- Inside a robot's arm, a 3 mm vacuum hose and a 1.5 mm earth wire come up through the shoulder's centre and must cross a pulley that stands still while the arm swings 165°.
- Datum: the shoulder axis, x along the arm, z = 0 on the pulley's top face.
- Pulley: 74 mm radius with its belt, central hole of 13 mm radius, flush screws.
- The arm's cover lies at z = 5 and is fitted last.
- The arm offers a raised pad at z = 1, from x = 78 to 96 and y = −11.5 to 4, with M3 threads at (82.5, −7) and (91.5, −7).
- Hose and wire leave at the pad's far end, along y = 0.
- Load: only the hose's own push, under 1 N. No particles from rubbing.
- Needed: 150 a year.

Only 5 mm lies between pulley and cover, and the hose takes 3 of it. The guide is therefore an open channel, 4 mm thick, with the arm's cover as its lid. That leaves a 1 mm floor and a 1 mm gap over the pulley.

The channel is 5 mm wide, so hose and wire, 4.5 mm together, lie side by side. It starts at x = 14, just outside the pulley's hole, and runs to the pad's end at 96.

All support is at the pad, which leaves a tongue 64 mm long. In acetal, about 0.8 N at its tip would close the gap, and the hose may push with up to 1 N, which would bend the tongue 1.3 mm. It could then rub on the pulley and shed particles, which the brief rules out. The guide is therefore made of anodised aluminium 6061: the same section bends only 0.05 mm under 1 N, and the gap stays open. Sharp metal could cut the hose, so the channel's edges are broken: by 0.5 mm at both ends, where hose and wire bend, and by 0.3 mm along the top.

It is milled from sheet. Both screws sit beside the channel in a widened foot, countersunk so that the cover lies flat. The foot's inner corner keeps a 2.2 mm cutter radius.

The part in CadQuery (millimetres):

```python
"""Shoulder hose guide, of anodised aluminium 6061. Its origin is on the shoulder axis, level with its underside: z = 0 here lies 1 mm above the pulley's top face."""

import cadquery as cq

SHOULDER_GUIDE = (14, 78)
GUIDE_W, GUIDE_T, GUIDE_FOOT, GUIDE_CHANNEL = 8, 4, (18, 11.5), (5, 3)
TOP_BREAK, MOUTH_BREAK = 0.3, 0.5  # the channel's edges are broken for the hose
CLEARANCE = {3: 3.4, 4: 4.5, 5: 5.5, 6: 6.6}
COUNTERSINK = 2.24  # ISO 10642 head, in diameters


def guide_screws(guide):
    return [(guide[1] + GUIDE_FOOT[0] * k / 4, 4.5 - GUIDE_FOOT[1]) for k in (1, 3)]


guide = SHOULDER_GUIDE

start, end = guide[0], guide[1] + GUIDE_FOOT[0]
channel = (
    cq.Workplane("XY")
    .polyline(
        [
            (start, -GUIDE_W / 2),
            (guide[1], -GUIDE_W / 2),
            (guide[1], -GUIDE_FOOT[1]),
            (end, -GUIDE_FOOT[1]),
            (end, GUIDE_W / 2),
            (start, GUIDE_W / 2),
        ]
    )
    .close()
    .extrude(GUIDE_T)
    .edges(cq.selectors.NearestToPointSelector((guide[1], -GUIDE_W / 2, GUIDE_T / 2)))
    .fillet(2.2)
    .edges("|Z and <Y")
    .fillet(1)
)
channel = channel.cut(
    cq.Workplane("XY", origin=(start, 0, GUIDE_T - GUIDE_CHANNEL[1])).box(
        end - start, GUIDE_CHANNEL[0], GUIDE_CHANNEL[1], centered=(False, True, False)
    )
)
channel = (
    channel.edges("|X and >Z")
    .filter(lambda e: abs(e.Center().y) < GUIDE_W / 2 - 0.1)
    .chamfer(TOP_BREAK)
)

half, floor = GUIDE_CHANNEL[0] / 2 + MOUTH_BREAK, GUIDE_T - GUIDE_CHANNEL[1] - MOUTH_BREAK
top = GUIDE_T + 1
for x, way in ((start, -1), (end, 1)):  # each mouth flares at 45 degrees; the tool starts outside it
    mouth = (
        cq.Workplane("YZ", origin=(x - way, 0, 0))
        .moveTo(0, (top + floor + 1) / 2)
        .rect(2 * (half - 1), top - floor - 1)
        .workplane(offset=1.2 * way)
        .moveTo(0, (top + floor - 0.2) / 2)
        .rect(2 * (half + 0.2), top - floor + 0.2)
        .loft()
    )
    channel = channel.cut(mouth)

result = (
    channel.copyWorkplane(cq.Workplane("XY", origin=(0, 0, GUIDE_T)))
    .pushPoints(guide_screws(guide))
    .cskHole(CLEARANCE[3], COUNTERSINK * 3, 90)
)
```
